A sheet guard covers a V-belt drive on a conveyor, and this part is its upper rim, 300 a year. Take the large pulley's centre as datum, with x toward the motor and y up. That pulley has a radius of 143 mm and can be moved from -6 to +24 mm in x. The motor's pulley, radius 38 mm, sits at (739, -240) and can be moved from -18 to +60 mm. The rim continues a rounded nose that ends at (78, 137), and meets the lower rim at (892, -296). The flat side sheet, which will be cut to your outline, lies 63.5 mm from the guard's open edge. Two mounting tabs, 25 mm wide, will be fixed on top, 142 and 544 mm from the nose. Nothing may touch the belts; rain and dust reach it.

The rim has to clear both pulleys at the ends of their adjustment. A straight line from the nose to a corner at (929, -250) leaves about 3 mm to the large pulley at +24 mm and 5 mm to the motor's at +60 mm, and more elsewhere. It also carries on from the nose almost without a kink, and gives both tabs a flat seat.

From that corner the strip turns down to the lower rim. Folding it there, by 104° with a 3 mm outside radius, avoids a weld on the exposed corner and puts the seam in the middle of the short end.

It is one strip of 1.5 mm DC01, 63.5 mm wide and about 990 mm long when flat, laser-cut and folded once. DC01 folds to this radius without cracking and welds well to the side sheet. Bare, it would rust in the rain, so the guard is painted after its last weld.

CAD program (CadQuery, mm):

```python
"""Right guard top. The large pulley's centre lies at (873.7, 127.9), and the guard's open edge on z = 0."""

import math
import cadquery as cq

GUARD_T, GUARD_DEPTH = 1.5, 65
SEAM_GAP = 0.1  # root gap of the welds in the guard's rim
RIGHT_GUARD = ((882, 108), 172, (66, 154, 171, 232), (1728, -215), (1803, -122))


def sin(angle):
    return math.sin(math.radians(angle))


def cos(angle):
    return math.cos(math.radians(angle))


def heading(start, end):
    return math.degrees(math.atan2(end[1] - start[1], end[0] - start[0]))


def polar(centre, radius, angle):
    return (centre[0] + radius * cos(angle), centre[1] + radius * sin(angle))


def guard_corners(guard):
    """Lower end of the nose, lower and upper corner of the small end, upper end of the nose."""
    centre, radius, (first, *_, last), lower, upper = guard
    return [polar(centre, radius, last), lower, upper, polar(centre, radius, first)]


def seam_room(kink):
    """A strip stops so far short of the nose, on the outside, where the two meet at that angle."""
    return SEAM_GAP + GUARD_T * max(sin(kink), 0)


def strip_line(guard, upper):
    """Start, corner and end of a strip's outside, counter-clockwise; the two strips meet in the middle of the small end."""
    first, lower, top, last = guard_corners(guard)
    half, rise = (math.dist(lower, top) - SEAM_GAP) / 2, heading(lower, top)
    if upper:
        return [polar(top, -half, rise), top, polar(last, -seam_room(guard[2][0] + 90 - heading(top, last)), heading(top, last))]
    return [polar(first, seam_room(heading(first, lower) - guard[2][-1] - 90), heading(first, lower)), lower, polar(lower, half, rise)]


guard = RIGHT_GUARD
upper = True

start, corner, end = strip_line(guard, upper)
before, after = heading(start, corner), heading(corner, end)

# The bend has an outside radius of 2 * GUARD_T
setback = 2 * GUARD_T * math.tan(math.radians(after - before) / 2)
bend_start = polar(corner, -setback, before)
bend_end = polar(corner, setback, after)

strip = (
    cq.Workplane("XY")
    .moveTo(*start)
    .lineTo(*bend_start)
    .tangentArcPoint(bend_end, relative=False)
    .lineTo(*end)
    .lineTo(*polar(end, GUARD_T, after + 90))
    .lineTo(*polar(bend_end, GUARD_T, after + 90))
    .tangentArcPoint(polar(bend_start, GUARD_T, before + 90), relative=False)
    .lineTo(*polar(start, GUARD_T, before + 90))
    .close()
    .extrude(GUARD_DEPTH - GUARD_T)
)

result = strip
```
